Molten paraffin leaves a tank of 410 x 165 mm, with a 1.5 thick aluminium floor, through a welded fitting that must let it run practically empty and hold a lift-off strainer; yearly need: 300. Inside the tank, the strainer is a cap of 14.4 bore that stands on the floor and is put back blind, through the wax, by a long stem. Outside, a stop cock with a 7 long R1/8 male thread screws in from below, its tube's axis 10 under the fitting's end and 25 under the floor's outer face, past a heater and insulation that reach 9 below that face, and a valve further on has a 4 mm bore that should remain the narrower passage.

One fitting has to join tank, strainer and cock, and drain the floor. It is turned from 6061 aluminium, which welds to the tank and carries its heat down to the cock. It is anodised black with the tank.

The body is 22 across and 15 long, which puts the cock's tube at the right height and the joint 6 below the insulation. The G1/8 thread is tapped 9 deep for the cock's 7, with 6 of wall round it, as a taper thread pushes outward.

A 14 mm collar passes through the floor and stands 8 above it. It has 0.2 of play all round in the strainer, and a 2 mm chamfer leads the cap on when it can't be seen.

A collar alone would hold back 410 x 165 x 8 = 0.54 L. A 4 mm cross hole at floor level lets that wax out. The 8.8 bore has 61 mm² against the valve's 12.6, so it doesn't throttle the flow.

The part in OpenSCAD (millimetres):

```openscad
// Outlet. Its collar leads the strainer on, and a cross hole lets the tank run empty.

$fn = 96;
eps = 0.01;

T = 1.5;
TOP_Z = 375;
NOSE_Z = 201.5;
GAP = 4;
RIM_T = 3;
SEAT_T = 2;
TANK_H = 95;
TANK_Z = TOP_Z - T - SEAT_T - GAP - RIM_T;
TANK_FLOOR_Z = TANK_Z - TANK_H - T;
SPACER_T = 4;
VALVE_H = 26;
VALVE_Z = NOSE_Z + T + SPACER_T;
G18 = 9.728;
G18_CORE = 8.8;
ELBOW_H = 10;
TUBE_Z = VALVE_Z + VALVE_H + ELBOW_H;
OUTLET_H = TANK_FLOOR_Z - TUBE_Z - ELBOW_H;
OUTLET_D = 22;
OUTLET_TAP = 9;
COLLAR_D = 14;
COLLAR_H = 8;
COLLAR_LEAD = 2;
WEEP_D = 4;
WEEP_Z = 3;

module body() {
    rotate_extrude()
        polygon([
            [0, -OUTLET_H],
            [OUTLET_D / 2, -OUTLET_H],
            [OUTLET_D / 2, 0],
            [COLLAR_D / 2, 0],
            [COLLAR_D / 2, T + COLLAR_H - COLLAR_LEAD],
            [COLLAR_D / 2 - COLLAR_LEAD, T + COLLAR_H],
            [0, T + COLLAR_H]
        ]);
}

module outlet() {
    difference() {
        body();
        translate([0, 0, -OUTLET_H - eps])
            cylinder(d = G18_CORE, h = OUTLET_H + T + COLLAR_H + 2 * eps);
        translate([0, 0, -OUTLET_H - eps])
            cylinder(d = G18, h = OUTLET_TAP + eps);
        translate([0, 0, WEEP_Z])
            rotate([90, 0, 0])
                cylinder(d = WEEP_D, h = OUTLET_D, center = true);
    }
}

outlet();
```
